A drone's battery stands in a sheet tray, and its upper part needs a shield against hot gas that also carries the lid. Two of these parts enclose the tray, 80 a year. From the bay's centre at the tray's rim, the tray's outer faces are at x ±162.5 and y ±138.5. Its corners are open for 5 mm each way. It has M4 fixing points 18 mm below the rim, at x ±110 on the sides and y 0 on the ends. The lid, 328 x 280 mm, has its underside 40.5 mm above the rim and M4 screws at x ±152, y ±80. The frame's top plate is 66 mm below the rim. At each front lid screw the battery leaves a space 44 mm wide, reaching 26 mm in from the lid's edge.

Four walls can be one part used twice: an L that covers one end and one side, with its twin turned by 180°. That needs a single corner bend and one drawing. It is laser-cut from 1.5 mm 5052, which is stiff enough for a shield that carries only a lid.

Each wall runs from 38 mm below the tray's rim to 40.5 mm above it. The overlap gives room for the three screws and keeps hot gas from blowing straight in. The wall stops 28 mm above the frame. The free edge of the side ends 0.3 mm short of the twin's end wall, so bending error doesn't make them clash.

Two tabs on the end wall are folded inward for the lid's screws. They are 32 mm wide and reach 20 mm in, inside the space that the battery leaves. Threads in 1.5 mm sheet would strip with daily use, so each tab has a hole for an M4 clinch nut. Slots beside the tabs free their bends. The tabs are folded first, then the corner: once the 326 mm side stands up, it would hit the press brake's ram as the tabs are bent.

The model, in CadQuery:

```python
"""Bay wall. One side and one end of the heat shield round the bay, with two tabs for the lid; origin under the bay's middle, 700 below the tray's rim."""

from math import copysign
import cadquery as cq

SIDES = (-1, 1)
CLEAR = {3: 3.4, 4: 4.5, 5: 5.5, 6: 6.6}
CLINCH = {3: (4.2, 6.3), 4: (5.4, 7.9), 5: (6.4, 8.7)}  # self-clinching nuts: shank and body
SHEET, BEND_R = 1.5, 2


def corners(x, y, x0=0, y0=0):
    return [(x0 + i * x, y0 + j * y) for i in SIDES for j in SIDES]


BAY_FRONT, BAY_REAR, BAY_Y, BAY_FOOT, BAY_TOP = -150, 178, 140, 662, 742
BAY_HALF = (BAY_REAR - BAY_FRONT) / 2
BAY_SCREW_Z = 682
BAY_SCREWS_X = (-110, 110)
LID_T = 1.5
TAB_W = 32
TAB_L = 20
LID_SCREWS = corners(BAY_HALF - 12, 80)


def angle(plane, a, b, a_end, b_end, t=SHEET, r=BEND_R):
    """The section of a bent L: outer corner at (a, b), legs out to a_end and b_end."""
    i, j = copysign(1, a_end - a), copysign(1, b_end - b)
    a_in, b_in = a + i * t, b + j * t
    return (
        plane.moveTo(a, b_end)
        .lineTo(a, b + j * (r + t))
        .tangentArcPoint((a + i * (r + t), b), relative=False)
        .lineTo(a_end, b)
        .lineTo(a_end, b_in)
        .lineTo(a_in + i * r, b_in)
        .tangentArcPoint((a_in, b_in + j * r), relative=False)
        .lineTo(a_in, b_end)
        .close()
    )


seat = BAY_TOP - LID_T
wall = angle(
    cq.Workplane("XY", origin=(0, 0, BAY_FOOT)), -BAY_HALF, -BAY_Y, BAY_HALF - SHEET - 0.3, BAY_Y
).extrude(seat - BAY_FOOT)

for _, y in LID_SCREWS[:2]:
    notch = cq.Workplane("XY", origin=(-BAY_HALF, y, seat - 6)).box(
        SHEET, TAB_W + 4, BAY_TOP - seat + 6, centered=(False, True, False)
    )
    tab = angle(
        cq.Workplane("XZ", origin=(0, y, 0)), -BAY_HALF, seat, TAB_L - BAY_HALF, seat - 6
    ).extrude(TAB_W / 2, both=True)
    wall = wall.cut(notch).union(tab)

lid_holes = (
    cq.Workplane("XY", origin=(0, 0, seat))
    .pushPoints(LID_SCREWS[:2])
    .circle(CLINCH[4][0] / 2)
    .extrude(-SHEET)
)
side_holes = (
    cq.Workplane("XZ", origin=(0, -BAY_Y, 0))
    .pushPoints([(x, BAY_SCREW_Z) for x in BAY_SCREWS_X])
    .circle(CLEAR[4] / 2)
    .extrude(-SHEET)
)
end_hole = (
    cq.Workplane("YZ", origin=(-BAY_HALF, 0, BAY_SCREW_Z))
    .circle(CLEAR[4] / 2)
    .extrude(SHEET)
)

result = wall.cut(lid_holes).cut(side_holes).cut(end_hole)
```
